Design the shaft that joins a robot's drive coupling to its wheel. Distances run from the shaft's coupling end. The coupling hub covers 0 to 14 mm; two 6201 bearings (bore 12, 10 wide) lie at 18 to 28 and 36.9 to 46.9 mm with a loose sleeve between their inner rings; the aluminium wheel hub runs from 50.75 to 76.75 mm. Both hubs have 12 mm bores with keyways for 4 mm keys, and the wheel hub must come off for service. The coupling hub is also clamped on the shaft; two M5 set screws at 58.75 mm, one on the key and one on the shaft beside it, keep the wheel hub from sliding off. The bearings' inner rings are 18.4 mm across and must stay fixed along the shaft.

The floor pushes on the wheel with 220 N at 95 mm, turning with the shaft at up to 175 rpm, and the drive gives 11 N m at peak. Yearly need is 900.

Bending governs. At the start of the wheel's key seat, 220 N × 43.25 mm = 9.5 N m acts on about 131 mm³, or 72 MPa, and the peak torque adds about 37 MPa of shear. Heat-treated 42CrMo4 carries that reversing load with ample margin.

A 16 mm collar from 46.9 to 50.75 mm stops the outer bearing on one side and the wheel hub on the other. A circlip groove at the inner bearing closes the stack. The bearing seat is ground to 12.01 mm for a press fit and both ends to 11.98 mm, so the hubs and the bearings slide over the ends freely.

The wheel's key is 22 mm long, which keeps pressure in the aluminium keyway to 1,833 N / (18 × 1.5 mm) = 68 MPa; the coupling gets a 12 mm key. An M4 thread in the wheel end takes a puller. The part is turned, its key seats milled, then ground and blackened.

CAD program (CadQuery, mm):

```python
"""Wheel shaft."""

import cadquery as cq

PITCH = {2.5: 0.45, 3: 0.5, 4: 0.7, 5: 0.8}
LEAD = 0.5  # lead-in chamfer
WHEEL_STATION, ROW_GAP = 290, 20
PLATE_T = 2.5
HUB_L = 23
HUB_PILOT = 3
HUB_FACE = WHEEL_STATION - ROW_GAP / 2 - PLATE_T / 2
HUB_STATION = HUB_FACE - HUB_L
SHAFT_D = 12
KEY = 4
KEY_DEPTH = 2.5
SEAT_D, END_D = SHAFT_D + 0.01, SHAFT_D - 0.02  # ground to m5 under a bearing, and to f6 in a hub
SHORT_KEY, LONG_KEY, KEY_BACK = 12, 22, 1.5
CLIP_GROOVE_D = 11.5
CLIP_GROOVE = 1.1
BLOCK_STATION = 221
BLOCK_LIP = 2
BLOCK_L = 31
END_FLOAT = 0.1
COLLAR_D, SHAFT_RECESS, SHAFT_THREAD = 16, 1.5, 8
COUPLING_STATION = 179
COUPLING_L = 40
COUPLING_HUB = 14
SHAFT_STATION = COUPLING_STATION + COUPLING_L - COUPLING_HUB
SHAFT_L = HUB_FACE + HUB_PILOT - SHAFT_RECESS - SHAFT_STATION


def tap_drill(size, depth):
    """Diameter and depth of the drilled hole under a thread."""
    return size - PITCH[size], depth + 2 * PITCH[size]


def key_seat(length, z):
    return (
        cq.Workplane("YZ", origin=(SHAFT_D / 2 - KEY_DEPTH, 0, z))
        .slot2D(length, KEY, 90)
        .extrude(KEY)
    )


SHAFT_COLLAR = (BLOCK_STATION + BLOCK_L - END_FLOAT - SHAFT_STATION, HUB_STATION - SHAFT_STATION)
SHAFT_GROOVE = BLOCK_STATION + BLOCK_LIP - CLIP_GROOVE - SHAFT_STATION
SHAFT_KEYS = [(SHORT_KEY, KEY_BACK + SHORT_KEY / 2), (LONG_KEY, SHAFT_L - KEY_BACK - LONG_KEY / 2)]  # length, middle


def wheel_shaft_blank(seat=SEAT_D, end=END_D):
    """The coupling's end steps up to the bearing seat in the circlip's groove."""
    step = SHAFT_GROOVE + CLIP_GROOVE / 2
    core = cq.Workplane("XY").circle(end / 2).extrude(SHAFT_L).faces("<Z or >Z").edges().chamfer(LEAD)
    bearing_seat = cq.Workplane("XY", origin=(0, 0, step)).circle(seat / 2).extrude(SHAFT_COLLAR[0] - step)
    collar = (
        cq.Workplane("XY", origin=(0, 0, SHAFT_COLLAR[0]))
        .circle(COLLAR_D / 2)
        .extrude(SHAFT_COLLAR[1] - SHAFT_COLLAR[0])
        .faces("<Z or >Z")
        .edges()
        .chamfer(0.3)
    )
    return core.union(bearing_seat).union(collar)


def groove(inside, outside, z, width):
    return cq.Workplane("XY", origin=(0, 0, z)).circle(outside / 2).circle(inside / 2).extrude(width)


def make_wheel_shaft():
    shaft = wheel_shaft_blank().cut(groove(CLIP_GROOVE_D, COLLAR_D, SHAFT_GROOVE, CLIP_GROOVE))
    for length, middle in SHAFT_KEYS:
        shaft = shaft.cut(key_seat(length, middle))
    drill_d, drill_depth = tap_drill(4, SHAFT_THREAD)
    return (
        shaft.faces(">Z")
        .workplane(origin=(0, 0, SHAFT_L))
        .cboreHole(drill_d, 4, SHAFT_THREAD, drill_depth)  # for a puller
    )


result = make_wheel_shaft()
```
